Our welding robot stands on four short legs, each under the end of an outrigger that projects from the bed. We need 240 legs a year.

Heights are from the floor. The outrigger is a box section 30 mm wide and 50 mm high, from 95 to 145 mm, and its end is cut at 45° so that the leg turns the corner. The leg's outer face stands 170 mm from the bed. Below, it meets a flat foot plate whose top is at 10 mm.

A leg normally carries up to 3.5 kN. On an uneven floor the bed may rock on two legs, so allow 7 kN. The floor is dusty and sometimes wet.

With a 45° corner, the leg has to share the outrigger's outline, so it is the same 30 x 50 mm box section in S235. One stock size then serves both pieces.

A 3 mm wall leaves about 430 mm² of steel. At 7 kN that is 16 MPa, and a leg this short cannot buckle. A thinner wall would carry the load too, but it would be harder to weld and would rust through sooner near the floor.

The piece is sawn square at the foot and mitred at the top: 135 mm long on the outer face and 85 mm on the inner. The mitre brings wall onto wall all round, and closes both tubes without a cap. The foot plate closes the lower end.

The model, in build123d:

```python
"""Leg, lying along x: x = 0 is its sawn foot, 10 mm above the floor, +x is up, and +z points away from the bed."""

from build123d import *

CUT = Mode.SUBTRACT
BED_LOW = 95
TUBE, TUBE_WALL = 50, 3
BAY_LOW = BED_LOW + TUBE
LEG_W = 30
FOOT_T = 10


def box_tube(w, h, wall, x0, x1):
    """Hollow section along x, w along y and h along z."""
    with BuildSketch(Plane.YZ.offset(x0)) as section:
        RectangleRounded(w, h, 1.5 * wall)
        RectangleRounded(w - 2 * wall, h - 2 * wall, 0.5 * wall, mode=CUT)
    extrude(section.sketch, x1 - x0)


with BuildPart() as p:
    box_tube(LEG_W, TUBE, TUBE_WALL, 0, BAY_LOW - FOOT_T)
    split(bisect_by=Plane((BAY_LOW - FOOT_T - TUBE / 2, 0, 0), z_dir=(-1, 0, 1)))

result = p.part
```
